- Stiffens the top front edge of a sheet cabinet above a wide door opening, and closes the gap under the machine's table to fingers.
- Datum: top edge of the front wall's inner face, at mid-width; the wall is 3 mm thick.
- Left and right, the rails that carry the table end at 419.5 mm from the middle. This part ties them together.
- A rib of the table runs along the front. Its underside is 5 mm above the datum, and it starts 24.5 mm behind the wall.
- No table seat rests here. Take 300 N, the largest push of the wood, horizontally at mid-length.
- Room: an earth stud on the wall begins 35 mm below the top. The motor unit is lowered in 39 mm behind the wall.
- Chips and dust, indoors. 1,200 a year.

A rolled angle does both jobs with one saw cut at each end: one leg lies on the front wall, the other points inward at the top. It is 30 x 30 x 4 mm S235, welded in and powder coated with the cabinet.

- **Inward leg.** Without it, a gap of about 25 mm would stay open between the wall's edge and the table's rib, enough for a finger. The leg reaches 30 mm in, under the rib, and leaves 5 mm.
- **Room.** 30 mm stays above the earth stud and 9 mm clear of the motor unit on its way in.
- **Length 839 mm.** It fills the space between the two table rails, so it can be welded to both.
- **Strength.** Treated as a beam resting at its ends, 300 x 839 / 4 gives 63 N m. On a section modulus of 880 mm³ that is 72 N/mm².

It has no holes and no machined face, because the table does not sit on it.

The model, in CadQuery:

```python
"""Cross rail. Origin: the brief's datum; +y points down the wall, +z into the cabinet."""

import cadquery as cq

CAB_W = 965
WALL = 3
SIDE_RAIL = 60
CROSS_RAIL = 30
CROSS_RAIL_T = 4
ROOM_X = CAB_W / 2 - WALL

CROSS_RAIL_L = 2 * (ROOM_X - SIDE_RAIL)


def angle_bar(size, t, length):
    """Rolled angle along x, its heel on the axis, its legs toward +y and +z."""
    return (
        cq.Workplane("YZ", origin=(-length / 2, 0, 0))
        .polyline([(0, 0), (size, 0), (size, t), (t, t), (t, size), (0, size)])
        .close()
        .extrude(length)
    )


result = angle_bar(CROSS_RAIL, CROSS_RAIL_T, CROSS_RAIL_L)
```
